A survey target is a lapped steel ball, 38.1 mm across, with a channel cut over its top. Off the jig, it needs something to stand on at the bench.

- The ball weighs 1.2 N. Its centre of mass lies 6 mm below its centre.
- The channel's edge comes down to 3.8° below the ball's equator. It must not reach the seat until the ball is tilted at least 50°.
- The ball is turned by hand and must keep an aim up to 20° from upright, with friction as low as 0.15.
- At that aim it must not tip on a 10° slope.
- The ball must stay off the bench, and its surface must not be scratched.
- It may be pressed down with 30 N.
- 400 a year, with no money for a mould.

The lapped surface calls for something softer than steel, and without a mould that means turning: acrylic rod, parted off and tumbled matt.

The seat is a 130° cone. It touches the ball on a circle of 38.1 × cos 65° = 16.1 mm, 25° from the bottom, so the channel's edge arrives only at about 61° of tilt. A 90° cone would touch at 45° and stop the ball at 41°.

At 20° the weight turns the ball with 1.2 × 6 × sin 20° = 2.5 N mm, while friction resists about 3.7. The ring is 17.8 mm across, just wider than its 17.3 mm seat, and with its 0.3 mm bottom chamfer it stands until a slope of about 22°.

At 5.2 mm high it holds the ball 3.1 mm off the bench. A 30 N push puts 30 / 154 = 0.2 N/mm² on its base. The 10 mm bore's edge stays 0.3 mm clear of the ball, so only the cone touches.

The model, in CadQuery:

```python
"""Stand ring. Origin in the middle of the underside."""

import cadquery as cq

STAND_D, STAND_H, STAND_CHAMFER = 17.8, 5.2, 0.3
STAND_BORE = 10
SEAT_D, SEAT_ANGLE = 17.3, 130  # a cone, as in a nest

result = (
    cq.Workplane("XY")
    .circle(STAND_D / 2)
    .extrude(STAND_H)
    .faces("<Z")
    .edges()
    .chamfer(STAND_CHAMFER)
    .faces(">Z")
    .workplane(origin=(0, 0, STAND_H))
    .cskHole(STAND_BORE, SEAT_D, SEAT_ANGLE)
)
```
